The drive wheels of our transport robot need a hub between gearbox shaft and rubber tyre. Take the wheel's inner face on the axle as datum, z outboard.

The shaft is 12 h7. Its collar ends at z 1.5 and the shaft at z 27.5. A 4 × 4 × 20 key is centred at z 14.5 and stands 7.5 mm from the axis. An M4 screw with a 20 × 1.5 washer closes the end. A fixed guard ring, 25 mm bore and 35 mm outside, reaches in to z 7.5 to keep hair off the shaft.

The tyre is moulded straight onto the rim, which the mould takes at 96 mm diameter and 35 mm width. Nothing may stand out beyond z 35. Torque peaks at 7 N m and the wheel can see 250 N. It must come off with one hex key. We build 600 wheels a year.

All the faces that matter are round and share one axis, so the hub is turned from 6061-T6, with its faces dished afterwards and the keyway broached.

A 24 mm boss runs inside the guard ring with 0.5 mm of gap. It ends at z 28, half a millimetre past the shaft, so the washer clamps the hub against the collar. Washer and screw head end at about z 32, inside the rim. The 6 mm web begins at z 14, well clear of the ring.

At 7 N m the key pushes with 7 / 0.006 = 1,170 N on about 16 × 1.8 mm, or 40 MPa, which the aluminium bears easily. The boss keeps 3.9 mm of wall at the keyway's corners.

The rim is 4 mm thick. Two grooves, 6 mm wide and 1.5 mm deep, lock the rubber against sideways forces, so the bond does not work alone.

The model, in build123d:

```python
"""Wheel hub."""

import math
from build123d import *

SIDES = (-1, 1)
WHEEL_W = 35
HUB_D = 96
HUB_BOSS_END = 28


def chamfered(profile):
    """The points of a turned profile of corners (radius, z) or (radius, z, chamfer)."""
    points = []
    for k, (r, z, *size) in enumerate(profile):
        for other in (profile[k - 1], profile[(k + 1) % len(profile)]) if size else ():
            share = size[0] / math.dist((r, z), other[:2])
            points.append((r + (other[0] - r) * share, z + (other[1] - z) * share))
        points += [] if size else [(r, z)]
    return points


def half_section(profile):
    with BuildSketch(Plane.XZ) as section:
        Polygon(*chamfered(profile), align=None)
    return section.sketch


HUB_PROFILE = [(6, 1.5, 0.5), (12, 1.5, 0.5), (12, 14), (44, 14), (44, 0, 0.5), (HUB_D / 2, 0, 0.5), (HUB_D / 2, WHEEL_W, 0.5), (44, WHEEL_W, 0.5), (44, 20), (12, 20), (12, HUB_BOSS_END, 0.5), (6, HUB_BOSS_END, 0.5)]
HUB_KEYWAY = (4, 7.8)  # DIN 6885 for a 12 shaft
HUB_GROOVES, HUB_GROOVE_W, HUB_GROOVE_D = [WHEEL_W / 2 + 7 * s for s in SIDES], 6, 93  # they key the tyre

with BuildPart() as hub:
    revolve(half_section(HUB_PROFILE))
    with BuildSketch(Plane.XZ):
        with Locations(*[(HUB_D / 2, z) for z in HUB_GROOVES]):
            Rectangle(HUB_D - HUB_GROOVE_D, HUB_GROOVE_W)
    revolve(mode=Mode.SUBTRACT)
    Box(HUB_KEYWAY[1], HUB_KEYWAY[0], WHEEL_W, align=(Align.MIN, Align.CENTER, Align.MIN), mode=Mode.SUBTRACT)

result = hub.part
```
